This is the right outer skin of a machine's upper half, seen by every customer. Measured back from the cabinet's front and up from its deck, it closes three volumes: a side cover from 90 to 615 mm back and 157 high, with a 50 mm radius at its upper front; a tower from 615 to 900 back and 992 high; and a canopy from 130 to 615 back, between heights 887 and 992. The space between cover and canopy stays open for work. At the back, 42 mm in from the outer face, a lower cover is screwed through to M6 threads in a bar behind the skin, at heights 27, 167, 337 and 377. An upper cover needs its own M6 threads at 432, 687 and 942. Inner posts carry the loads. Painted, indoors, 120 a year.

The skin carries little load but must look whole, so all three volumes are closed by one sheet. Three sheets would need two visible seams ground flush. It is laser cut from 1.2 mm DC01, with the work opening left as a notch, and painted after welding.

Only the back edge is folded. It turns in 60 mm, which puts the screw line 42 mm from the outer face and leaves 18 mm beyond it. The other edges stay flat, because the neighbouring sheets bring their own welding flanges or meet it in a butt weld. The bottom edge isn't welded: it only stands on the cabinet, and the tower is bolted down from below.

The three upper holes are 8.7 mm and take M6 clinch nuts, since 1.2 mm is too thin to tap. The four lower ones are 7.5 mm clearance holes, wide enough to absorb a weldment's errors between skin and bar. The cut outline is broken by 0.3 mm on both faces while the sheet is flat, so that paint holds on the edges and hands are safe.

The model, in build123d:

```python
"""Right tower side, drawn from the middle of the cabinet's front, on the floor; the deck is at z = 888."""

from collections import Counter
from functools import cache
from build123d import *

UP = (0, 0, 1)
RIGHT = (1, 0, 0)
BACK = (0, 1, 0)
FRONT = (0, -1, 0)
CUT = Mode.SUBTRACT
WIDTH, DEPTH, HEIGHT = 1100, 900, 1880
HALF = WIDTH / 2
SHEET = 1.2
EDGE_BREAK = 0.3  # brushed onto the cut edges of the outer sheets while they are flat
INSIDE = HALF - SHEET
DECK_Z = 888
CORNER_R = 50
RETURN_X = 490
REAR_SCREW_X = 508
TABLE_Y = (90, 790)
COVER_Z = 1045
TOWER_Y = 615
CANOPY_Z = 1775
BAND_Y = 130
HOOD_SCREW_Z, WALL_SCREW_Z, UPPER_SCREW_Z = (1055, 1225), (915, 1265), (1320, 1575, 1830)
CLINCH = {3: (4.2, 6.3, 1.5), 4: (5.4, 7.9, 2), 5: (6.4, 8.7, 2), 6: (8.7, 11, 4)}  # hole, body, height
WIDE_M6 = 7.5  # takes up a weldment's tolerance


def place(origin, z=UP, x=None):
    """A place whose z, and x if given, point those ways."""
    return Location(Plane(origin, x or (BACK if abs(z[0]) > 0.9 else RIGHT), z))


def outline(plane, corners):
    """A sketch through corners (a, b) or (a, b, radius)."""
    with BuildSketch(plane) as sketch:
        Polygon(*[c[:2] for c in corners], align=None)
        for a, b, radius in [c for c in corners if len(c) == 3 and c[2]]:
            fillet(sketch.vertices().sort_by_distance((a, b, 0))[0], radius)
    return sketch.sketch


def prism(axis, start, end, corners, mode=Mode.ADD):
    """Extrudes an outline along an axis; corners are (y, z), (x, z) or (x, y)."""
    plane, way = {"x": (Plane.YZ.offset(start), RIGHT), "y": (Plane.XZ.offset(-start), BACK), "z": (Plane.XY.offset(start), UP)}[axis]
    extrude(outline(plane, corners), amount=end - start, dir=way, mode=mode)


def fold(axis, start, end, path, t=SHEET):
    """Bent sheet, lying left of its path. The inside radius is t, unless a corner names its outside radius."""
    points = [Vector(*p[:2]) for p in path]
    normals = [(b - a).normalized().rotate(Axis.Z, 90) for a, b in zip(points, points[1:])]
    near, far = [], []
    for corner, point, before, after in zip(path, points, [normals[0], *normals], [*normals, normals[-1]]):
        turn, outside = before.cross(after).Z, corner[2] if len(corner) == 3 else 2 * t
        radii = (0, 0) if abs(turn) < 1e-6 else (outside, outside - t) if turn > 0 else (outside - t, outside)
        other = point + (before + after) * (t / (1 + before.dot(after)))
        near.append((point.X, point.Y, radii[0]))
        far.append((other.X, other.Y, radii[1]))
    prism(axis, start, end, near + far[::-1])


def break_edges(sheet):
    """Breaks the cut edges on both faces of a sheet; round holes stay square for their screws and clinch nuts."""
    broad = sheet.faces().filter_by(lambda face: 2 * face.area > SHEET * sum(edge.length for edge in face.edges()))
    rims = Counter(edge for face in broad for edge in face.edges())
    chamfer([edge for edge, count in rims.items() if count == 1 and not edge.is_closed], EDGE_BREAK)


def block(x0, x1, y0, y1, z0, z1, mode=Mode.ADD):
    with Locations(((x0 + x1) / 2, (y0 + y1) / 2, (z0 + z1) / 2)):
        Box(abs(x1 - x0), abs(y1 - y0), abs(z1 - z0), mode=mode)


def boss(points, way, d, length, mode=Mode.ADD):
    with Locations(*[place(p, way) for p in points]):
        Cylinder(d / 2, length, align=(Align.CENTER, Align.CENTER, Align.MIN), mode=mode)


def holes(points, way, d, depth):
    boss(points, way, d, depth, CUT)


@cache
def make_right_tower_side():
    """Side cover, tower and canopy in one face."""
    with BuildPart() as part:
        prism("x", INSIDE, HALF, [(TABLE_Y[0], DECK_Z), (TOWER_Y, DECK_Z), (TOWER_Y, COVER_Z), (TABLE_Y[0], COVER_Z, CORNER_R)])
        block(INSIDE, HALF, BAND_Y, TOWER_Y, CANOPY_Z, HEIGHT)
        fold("z", DECK_Z, HEIGHT, [(HALF, TOWER_Y), (HALF, DEPTH), (RETURN_X, DEPTH)])
        holes([(REAR_SCREW_X, DEPTH, z) for z in UPPER_SCREW_Z], FRONT, CLINCH[6][0], SHEET)
        holes([(REAR_SCREW_X, DEPTH, z) for z in HOOD_SCREW_Z + WALL_SCREW_Z], FRONT, WIDE_M6, SHEET)
        break_edges(part)
    return part.part


result = make_right_tower_side()
```
